- Job: hold a sprung wheel arm down in a robot vacuum's chassis, anchor its spring and wall off the wheel.
- Datum: robot's centre on the floor; x rear, y right, z up.
- Pivot axis: x 52.5, z 41. Journals: 28.2 mm at y 107 to 109.4, 6 mm at y 146.3 to 148.7. The chassis has the lower halves, 32 and 10.6 long at the top, widening 4° a side downwards.
- Chassis bosses at z 27 for 2.9 mm screws: (-49, 118), (72, 102.5), (-4, 152.6), (42.5, 152.6).
- Keep clear: tyre, x above -40.2, y 112 to 130; gearcase, out to y 145; shell walls from z 62.4.
- The arm's stop peg, 4 × 10 mm, centred 22 mm ahead of the pivot, passes beyond y 149, 2 to 28.5° below level.
- A foot on the robot pushes the large journal up with 86 N.
- Spring: hooked at (-40.5, 138.3, 68), pulls rearwards with 22 N for life.
- Looms pass (-31, 102.5, 55.5) and (3, 152, 60).
- 100,000 a year; dusty.

One moulding does all three jobs: a U of thin wall round the tyre, 2.4 mm thick at its foot, with the upper pivot halves cut into its two long sides. ABS is enough for the 86 N under a foot. The draft leaves the wall 1.9 mm thick at the top of the large bore, so the pressure there is only 86 / (28.2 × 1.9) = 1.6 MPa. The strip above the bore, 6.75 mm high and 1.8 mm thick, bears more: with the load spread over the bore's width, it bends with 86 × 28.5 / 8 / (1.8 × 6.75² / 6) = 22 MPa, a little over half of ABS's yield stress of about 40 MPa.

The pivot notches open downwards and lean 4°, so the core forms them without slides and they drop over the chassis saddles. Bores are 0.3 mm over the journals. A window in the outer wall lets the stop peg swing.

The spring's steady pull sets the anchor. It is a 5.8 mm post, and 5.5 mm below the spring its bending is 22 × 5.5 / 19 = 6.4 MPa, low enough to limit creep. Below that it widens to 7.6 mm and is cored to avoid sinks. A screw and washer can close its top.

Four ears, 3.5 mm thick, take the screws, and two small forks grip the looms.

The part in CadQuery (millimetres):

```python
"""Right wheel frame."""

import math
import cadquery as cq


def polar(r, angle, about=(0, 0)):
    return (about[0] + r * math.cos(math.radians(angle)), about[1] + r * math.sin(math.radians(angle)))


def slope(height, draft):
    return height * math.tan(math.radians(draft))


THIN = 2
DRAFT, LEAST_DRAFT, SHUT_OFF, LEAD_IN = 0.7, 0.55, 4, 0.3  # the third is the draft where steel shuts on steel
THIN_ROOT = 0.8
BOSS = 5.8
PILOT = 2.3
CLEAR = 3.2
PINION, FIRST_WHEEL, FIRST_PINION, SECOND_WHEEL, SECOND_PINION, AXLE_WHEEL = (0.5, 12), (0.5, 50), (0.6, 12), (0.6, 52), (0.7, 12), (0.7, 46)
centres = lambda a, b: a[0] * (a[1] + b[1]) / 2
PIVOT_X = 52.5
PIVOT_Z = 41
ARM_Y = 130.6
FIRST_AXIS = -centres(PINION, FIRST_WHEEL)
SECOND_AXIS = FIRST_AXIS - centres(FIRST_PINION, SECOND_WHEEL)
AXLE = SECOND_AXIS - centres(SECOND_PINION, AXLE_WHEEL)
TYRE_D = 74
SLEEVE_D = 28.2
STUB_D = 6
STOP_PEG = (-25, 0)
SPRING_LEVEL = 7.7
WHEEL_SPRING_D = 8
ANCHOR, Z_ANCHOR_SEAT, Z_ANCHOR = (-40.5, ARM_Y + SPRING_LEVEL), 62.5, 68
Z_FRAME, FRAME_TOP, FRONT_WALL, INNER_WALL, OUTER_WALL = 27, 62, (-44.4, -42), (107, 109.4), (146.3, 148.7)
SADDLES = ((16, INNER_WALL), (5.3, OUTER_WALL))  # half lengths of the pivot's lower halves at their top
FRAME_SCREWS = [(-49, 118), (72, 102.5), (-4, 152.6), (42.5, 152.6)]
FRAME_EAR = 3.5
WHEEL_LOOM, DROP_LOOM = (-31, 102.5, 55.5), (3, 152, 60)  # where forks on the frames hold them
ARM_SPARE = 2  # travel left when it stands on caster and tank roller, so that the springs set the tyres' load
ARM_REST = math.degrees(math.asin((PIVOT_Z - TYRE_D / 2 - ARM_SPARE) / -AXLE))  # dip at the upper stop


def block(x0, x1, y0, y1, z0, z1, draft, r=0):
    """A rectangular block that narrows by the draft from z0 to z1."""
    base = cq.Workplane("XY", origin=((x0 + x1) / 2, (y0 + y1) / 2, z0))
    base = base.rect(abs(x1 - x0) - 2 * r, abs(y1 - y0) - 2 * r)
    if r:
        base = base.offset2D(r)
    return base.extrude(z1 - z0, taper=draft)


def boss(at, d, z0, z1, draft):
    """A round boss or pocket, d across at its narrow end z1."""
    return cq.Workplane(obj=cq.Solid.makeCone(d / 2 + slope(z1 - z0, draft), d / 2, z1 - z0, cq.Vector(*at, z0)))


def hollow(points):
    """A room in the frame, drawn at its foot, that widens upwards."""
    return (
        cq.Workplane("XY", origin=(0, 0, FRAME_TOP))
        .polyline(points).close()
        .offset2D(slope(FRAME_TOP - Z_FRAME, LEAST_DRAFT), "intersection")
        .extrude(Z_FRAME - FRAME_TOP, taper=LEAST_DRAFT)
    )


def shut_off(x0, x1, y0, y1, top, low):
    """A core from below, of the given size at its top."""
    s = slope(top - low, SHUT_OFF)
    return block(x0 - s, x1 + s, y0 - s, y1 + s, low, top, SHUT_OFF)


Z_ANCHOR_PEG, Z_PEG_WINDOW = Z_ANCHOR + WHEEL_SPRING_D / 2 + 0.2, PIVOT_Z + polar(STOP_PEG[0], ARM_REST)[1] + 3.2  # the peg stays clear of the window's top


def frame_notches():
    """Open from below in the right frame: the upper halves of the pivot, the stop peg's window and the anchor's core."""
    low, notches = Z_FRAME - 1, []
    for (half, wall), d in zip(SADDLES, (SLEEVE_D, STUB_D)):
        top, r, drop = half + 0.3, (d + 0.3) / 2, PIVOT_Z - low
        foot = top + slope(drop, SHUT_OFF)
        opening = (
            cq.Workplane("XZ", origin=(PIVOT_X, 100, PIVOT_Z))
            .moveTo(-foot, -drop)
            .lineTo(-top, 0)
            .lineTo(-r, 0)
            .threePointArc((0, r), (r, 0))
            .lineTo(top, 0)
            .lineTo(foot, -drop)
            .close()
            .extrude(-60)
        )
        notches.append(opening.intersect(shut_off(0, 100, *wall, PIVOT_Z + d / 2 + 1, low)))
    notches.append(shut_off(24.7, 37.3, OUTER_WALL[0] - 0.2, OUTER_WALL[1] + 0.2, Z_PEG_WINDOW, low))
    notches.append(boss(ANCHOR, 4.2, low, Z_ANCHOR_SEAT - THIN, LEAST_DRAFT))
    return notches


def make_right_wheel_frame():
    (a, b), (c, d), (e, f) = INNER_WALL, OUTER_WALL, FRONT_WALL

    # walls
    part = (
        cq.Workplane("XY", origin=(0, 0, Z_FRAME))
        .polyline([(74, a), (74, d), (-28, d), (e, 142.4), (e, a)]).close()
        .extrude(FRAME_TOP - Z_FRAME, taper=LEAST_DRAFT)
        .cut(hollow([(80, b), (80, c), (-27.5, c), (f, 140.8), (f, b)]))
        .cut(hollow([(62.5, 130), (80, 130), (80, 160), (62.5, 160)]))
    )

    # ears for the screws
    front, rear, *outer = FRAME_SCREWS
    ears = [
        (front[0] - 3.5, e + 1, front[1] - 3.5, front[1] + 3.5),
        (rear[0] - 3.5, rear[0] + 3.5, rear[1] - 3.5, a + 1.4),
        *((x - 3.3, x + 3.1, d - 1.4, y + 3.3) for x, y in outer),
    ]
    for ear in ears:
        part = part.union(block(*ear, Z_FRAME, Z_FRAME + FRAME_EAR, DRAFT, 1))

    corners = [(f, b), (f, 140.8)]
    for (x, y, z), wall, side in ((WHEEL_LOOM, a + 1, a), (DROP_LOOM, d - 1, d)):  # forks that grip the looms
        end = y + math.copysign(3.6, y - wall)
        part = part.union(block(x - 1.1, x + 1.1, wall, end, Z_FRAME, FRAME_TOP, LEAST_DRAFT))
        part = part.cut(block(x - 2, x + 2, y - 1.6, y + 1.6, FRAME_TOP + 1, z - 1.8, DRAFT))
        corners += [(x - 1.1, side), (x + 1.1, side)]

    # upright inside corners
    middle = (Z_FRAME + FRAME_TOP) / 2
    part = part.edges().filter(
        lambda edge: edge.Length() > 20
        and any(math.dist(edge.Center().toTuple(), (*corner, middle)) < 0.5 for corner in corners)
    ).fillet(THIN_ROOT)

    # the spring's anchor
    part = part.union(boss(ANCHOR, 7.6, Z_FRAME, Z_ANCHOR_SEAT, LEAST_DRAFT))
    part = part.union(boss(ANCHOR, BOSS, Z_ANCHOR_SEAT, Z_ANCHOR_PEG, DRAFT))

    for notch in frame_notches():
        part = part.cut(notch)
    part = part.cut(
        cq.Workplane("XY", origin=(0, 0, Z_FRAME)).pushPoints(FRAME_SCREWS).circle(CLEAR / 2).extrude(FRAME_EAR)
    )

    # cored screw hole, PILOT across at half its depth, with a lead-in at its mouth
    depth = 8
    lean = slope(depth, LEAST_DRAFT) / 2
    pin = (
        cq.Workplane("XZ", origin=(*ANCHOR, Z_ANCHOR_PEG))
        .polyline([
            (0, 0),
            (PILOT / 2 + lean + LEAD_IN, 0),
            (PILOT / 2 + lean, -LEAD_IN),
            (PILOT / 2 - lean, -depth),
            (0, -depth),
        ])
        .close()
        .revolve(360, (0, 0), (0, 1))
    )
    return part.cut(pin)


result = make_right_wheel_frame()
```
